The shaft of a servo motor that drives a gearbox without a coupling. Zero is the front bearing's front face; plus is to the rear.

- Pinion: a separate hardened piece, its teeth ending at -29. Its shank is 13.03 mm to -11, then a hard knurled tip of 12.75 mm to -6. It is pressed in first.
- Seal lip for 25 mm, between -17 and -11.
- Bearings: 6005 (25 x 12) at 0, held by a DIN 471 circlip in front; 6202 (15 x 11) at 184.
- Brake hub: 30 mm bore, 44.3 to 59.5, for an 8 x 7 x 14 key. It comes from the front and must not creep.
- Rotor core with two end rings: 30 mm bores, 63 to 137, from the rear; the core has a 3.9 mm tab.
- Resolver: 12 mm bore with a flat, 201 to 217, then an M10 x 1 nut.
- 15 N m peak; 2.1 kN sideways at -47.5. 3,750 rpm.
- 5,000 a year.

The overhung pinion sets the worst bending: 2.1 kN x 53.5 mm, about 112 N m at the front bearing. That is about 75 MPa there and in the circlip's groove, before its notch effect. Quenched and tempered 42CrMo4 carries this easily, and its seal track can be induction-hardened.

The socket is ground to 13 mm for the shank and drilled to 12.7 mm beyond, where the pinion's knurl cuts its own grooves. It ends ahead of the circlip's groove and leaves a 6 mm wall.

Diameters step down both ways from a 35 mm collar at 59.5 to 63, so every part slides on from its own end. The collar stops the core's front ring and gives the press something to stand on.

The seal track is 24.95 mm, so the bearing passes without scoring it. The brake's seat is 29.9 mm at first, so the hub slides until its key engages; the last 7.5 mm are 30.04 mm and grip it. A long slot takes the core's tab, and a flat 5.2 mm from the axis sets the resolver's angle.

CAD program (CadQuery, mm):

```python
"""Rotor shaft. Its axis is z, plus to the rear; the front bearing's front face, the brief's zero, is at z = 130 here."""

import math
import cadquery as cq

FRONT_BEARING_BORE, FRONT_BEARING_W = 25, 12     # 6005, shielded and greased for life
REAR_BEARING_BORE = 15                           # 6202, shielded and greased for life
MOTOR_SEAL_BORE = 25
SHAFT_CLIP_BORE, SHAFT_CLIP_OUTER = 23.9, 25
SHAFT_GROOVE_W = 1.3
K5 = 0.01                       # oversize of bearing journals
HUB_GRIP = 0.04                 # oversize of the brake hub's seat, r6 in H7: the hub is pressed home, and this fit alone holds it against the pull of the brake's magnet
TRACK = 0.05                    # seal tracks lie this far under size, so that the bearings pass without scoring them
LEAD_IN = 0.5
BRAKE_KEY_W, BRAKE_KEY_L, BRAKE_KEY_DEPTH, BRAKE_KEY_MIDDLE = 8, 14, 4, 182
PINION_SHANK_D, PINION_SHANK_END = 13, 119
KNURL_END = 124
NOSE_Z = 101
FRONT_BEARING_Z = 130
REAR_BEARING_Z = 314
BRAKE_SEAT_END = 189.5
RESOLVER_Z = 331
RESOLVER_L = 16
RESOLVER_BORE = 12
RESOLVER_FLAT = 5.2
RESOLVER_FLAT_Z = 334
ROTOR_SEAT_D, ROTOR_COLLAR_D, ROTOR_END, ROTOR_THREAD_D = 30, 35, 354, 10
STACK_Z = 197
STACK_L = 66
CORE_TAB_W = 4
BALANCE_T = 4
TAB_SLOT_DEPTH = 1.8


def rise(length, angle):
    return length * math.tan(math.radians(angle))


def revolved(points):
    """A round piece from its (radius, z) outline."""
    return cq.Workplane("XZ").polyline(points).close().revolve(360, (0, 0, 0), (0, 1, 0))


def stepped(start, steps, lead=LEAD_IN):
    """The (radius, z) skin of a shaft from its (diameter, end) steps, with a lead-in on each outside corner."""
    points, z = [], start
    sizes = [0, *(d for d, _ in steps), 0]
    for before, (d, end), after in zip(sizes, steps, sizes[2:]):
        first, last = min(lead, (d - before) / 4), min(lead, (d - after) / 4)
        points += [(d / 2 - first, z), (d / 2, z + first)] if first > 0 else [(d / 2, z)]
        points += [(d / 2, end - last), (d / 2 - last, end)] if last > 0 else [(d / 2, end)]
        z = end
    return points


def keyseat(width, length, depth, middle, shaft_d):
    """The outline of a parallel key, on the floor of its seat on the +x side."""
    return (cq.Workplane("YZ").workplane(offset=shaft_d / 2 - depth)
            .center(0, middle).slot2D(length, width, 90))


def solid_shaft(start, steps):
    return revolved([(0, start), *stepped(start, steps), (0, steps[-1][1])])


CORE_SEAT_Z = (STACK_Z - BALANCE_T, STACK_Z + STACK_L + BALANCE_T)
ROTOR_STEPS = [(MOTOR_SEAL_BORE - TRACK, FRONT_BEARING_Z - SHAFT_GROOVE_W / 2), (FRONT_BEARING_BORE + K5, FRONT_BEARING_Z + FRONT_BEARING_W),
               (ROTOR_SEAT_D - 0.1, BRAKE_KEY_MIDDLE),      # the brake's hub slides until the key is in its keyway
               (ROTOR_SEAT_D + HUB_GRIP, BRAKE_SEAT_END), (ROTOR_COLLAR_D, CORE_SEAT_Z[0]),
               (ROTOR_SEAT_D, CORE_SEAT_Z[1] + 1), (REAR_BEARING_BORE + 5, REAR_BEARING_Z), (REAR_BEARING_BORE + K5, RESOLVER_Z),
               (RESOLVER_BORE - 0.02, RESOLVER_Z + RESOLVER_L - 2), (ROTOR_THREAD_D - 1.5, RESOLVER_Z + RESOLVER_L), (ROTOR_THREAD_D, ROTOR_END)]
SHAFT_GROOVE_Z = FRONT_BEARING_Z - SHAFT_GROOVE_W
SOCKET_END, SOCKET_DRILL = KNURL_END + 1.5, 12.7       # bottom of the pinion's socket

r, drilled = PINION_SHANK_D / 2, SOCKET_DRILL / 2
socket = revolved([(0, NOSE_Z), (r + 0.5, NOSE_Z), (r, NOSE_Z + 0.5), (r, PINION_SHANK_END + 0.5), (drilled, PINION_SHANK_END + 0.5), (drilled, SOCKET_END),
                   (0, SOCKET_END + rise(drilled, 20))])
resolver_flat = (cq.Workplane("XY", origin=(RESOLVER_FLAT, 0, RESOLVER_FLAT_Z))
                 .box(RESOLVER_BORE, RESOLVER_BORE, RESOLVER_L, centered=(False, True, False)))
clip_groove = (cq.Workplane("XY").workplane(offset=SHAFT_GROOVE_Z)
               .circle(SHAFT_CLIP_OUTER).circle(SHAFT_CLIP_BORE / 2).extrude(SHAFT_GROOVE_W))
brake_keyseat = keyseat(BRAKE_KEY_W, BRAKE_KEY_L, BRAKE_KEY_DEPTH, BRAKE_KEY_MIDDLE, ROTOR_SEAT_D).extrude(10)
tab_slot = keyseat(CORE_TAB_W, STACK_L + 10, TAB_SLOT_DEPTH, STACK_Z + STACK_L / 2 + 2.5, ROTOR_SEAT_D).extrude(10)

result = (solid_shaft(NOSE_Z, ROTOR_STEPS)
          .cut(socket)
          .cut(resolver_flat)
          .cut(clip_groove)
          .cut(brake_keyseat)
          .cut(tab_slot))
```
